Fingers and sleeves must stay out of the rope pulley at an arm robot's shoulder. This is the outer half of its cover. Origin: the flexion axis in the arm's middle plane; x down, y forward, z outward. The inner half meets it at z 0.

- The pulley is 90 mm across, from z 6 to 17. A fixed frame lies over it, with an angle sensor up to z 34. The frame's rear end fills x −36 to 32, y −72 to −50, z 3 to 26.
- The upper arm's own cover swings round at 52 mm radius. For the cap's lower rear corner it is hollowed out further: 24 mm round (31, −34), taken with the arm straight down.
- The arm's link leaves at z up to 6 (up to 11 from 50 mm radius on), from 8° behind straight down to 120° forward.
- A lug carries the cap: x −12 to 19, y −72 to −28, top at z 50, with M3 threads at (−5, −34) and (12, −34), 6 mm deep.
- Brackets beside the lug reach x −24 and 31. They and the rope sheaths come from the rear.
- It takes knocks, but no working load. White, 50 a year.

Space is tight: the pulley's rim is at 45 mm and the arm's cover at 52. A shell of 48 mm radius with a 1.6 mm wall clears the rim by 1.4 mm and the moving cover by 4 mm.

The shape joins a dome, a drum and a box, and a mould for 50 a year can't pay. So it is printed in PA12 and painted.

- The dome rises to z 41 and clears the sensor.
- A box-shaped shield, up to z 70, covers the front of the lug and of the brackets beside it. It is open at the rear, where brackets and sheaths come in.
- Up to z 8 the wall is cut away over the arm's whole swing, with room for the link's width. The pulley starts at z 6 and its rope groove at z 9.5, so a cut up to z 11, the link's full height, would leave 5 mm of the rim bare, and a finger could reach the rope. Ending at z 8 covers the groove and still clears the link by 2 mm, as the link's higher part starts outside the shell; 2 mm of plain rim stay bare. At the lower rear corner the rope runs free from the frame to the pulley, over x 26 to 33 and y −50 to −30, and a finger that comes in under z 8 could still reach it. So the cut begins only 45° behind straight down; from 72° on, it would leave that corner open. With the arm right back, the link clears that edge by 2.6 mm, and the sheaths by more. The inner half's cut still begins at 72°, and its designer is asked to begin it at 45° too: until then, a finger can reach the rope through that half.
- Two posts inside the shield stand on the lug. M3 × 10 screws sit deep in them on 5 mm floors, so the heads are sunk and 5 mm of thread holds.

The model, in CadQuery:

```python
"""Shoulder cap outer."""

import math
import cadquery as cq

CLEAR = {2: 2.4, 2.5: 2.9, 3: 3.4, 4: 4.5, 5: 5.5, 6: 6.6}  # ISO 273 medium
WALL = 1.6
POST_D, WELL_D, CAP_WELL_FLOOR = 9, 6.6, 5  # screw posts in the shells


def polar(radius, angle):
    return radius * math.cos(math.radians(angle)), radius * math.sin(math.radians(angle))


CHEEK_T = 8
FORK = 10
FRAME_X = (-36, 32)
LUG_TOP = 50
CAP_SCREWS = [(-5, -34), (12, -34)]
SHOULDER_R, SHOULDER_BACK, SHOULDER_Z, SHOULDER_EDGE, SHOULDER_SLOT = 48, 64, 29, 8, 11
SWING_START, SWING_TOP = -45, 8  # the cut for the arm's swing; it leaves the rope covered, in its groove and at the lower rear corner
DOME_R, DOME_H = 38, 12
SHIELD_X, SHIELD_Y, SHIELD_Z = (-40, 34), (-50, -24), 70


def rods(points, z, d, length):
    return cq.Workplane("XY", origin=(0, 0, z)).pushPoints(points).circle(d / 2).extrude(length)


def slab(x, y, z):
    return cq.Workplane("XY", origin=(x[0], y[0], z[0])).box(x[1] - x[0], y[1] - y[0], z[1] - z[0], centered=False)


def sector(radius, angles, z):
    a, b = angles
    return (
        cq.Workplane("XY", origin=(0, 0, z[0]))
        .lineTo(*polar(radius, a))
        .threePointArc(polar(radius, (a + b) / 2), polar(radius, b))
        .close()
        .extrude(z[1] - z[0])
    )


def pillow(less):
    """The outline drawn up from the split plane, with its upper rim rounded."""
    radius = SHOULDER_R - less
    right, back = FRAME_X[1] + 4 - less, less - SHOULDER_BACK
    hollow = -math.sqrt(radius**2 - right**2)  # where the outline turns inward
    height = SHOULDER_Z - less
    body = (
        cq.Workplane("XY")
        .moveTo(-radius, 0)
        .lineTo(-radius, back)
        .lineTo(right, back)
        .lineTo(right, hollow)
        .threePointArc((0, radius), (-radius, 0))
        .close()
        .extrude(height)
    )
    for x, y, r in ((-radius, back, 26 - less), (right, back, 14 - less), (right, hollow, 6 + less)):
        body = body.edges(cq.selectors.NearestToPointSelector((x, y, height / 2))).fillet(r)
    return body.faces(">Z").edges().fillet(SHOULDER_EDGE - less)


def shoulder_form(less):
    ball = (DOME_R**2 + DOME_H**2) / (2 * DOME_H)
    dome = (
        cq.Workplane("XY", origin=(0, 0, SHOULDER_Z + DOME_H - ball))
        .sphere(ball - less)
        .intersect(rods([(0, 0)], SHOULDER_Z - less - 1, 2 * DOME_R + 8, 30))
    )
    shield = (
        slab(
            (SHIELD_X[0] + less, SHIELD_X[1] - less),
            (SHIELD_Y[0] - 6 * less, SHIELD_Y[1] - less),
            (SHOULDER_SLOT + 2 + less, SHIELD_Z - less),
        )
        .edges("|Z or >Z")
        .fillet(6 - less)
    )
    return pillow(less).union(dome).union(shield)


cap = (
    shoulder_form(0)
    .cut(shoulder_form(WALL))
    .cut(sector(90, (SWING_START, 192), (-SHOULDER_SLOT, SWING_TOP)))  # the arm and its sheaths swing in here
    .cut(slab((FRAME_X[0] - 1, FRAME_X[1] + 1), (-99, -SHOULDER_R + 6), (-FORK - CHEEK_T - 2, LUG_TOP + 2)))  # the sheaths enter here
    .union(rods(CAP_SCREWS, LUG_TOP, POST_D + 1, 30).intersect(shoulder_form(WALL / 2)))
    .cut(rods(CAP_SCREWS, LUG_TOP, CLEAR[3], CAP_WELL_FLOOR))
    .cut(rods(CAP_SCREWS, LUG_TOP + CAP_WELL_FLOOR, WELL_D, 60))
)

result = cap
```
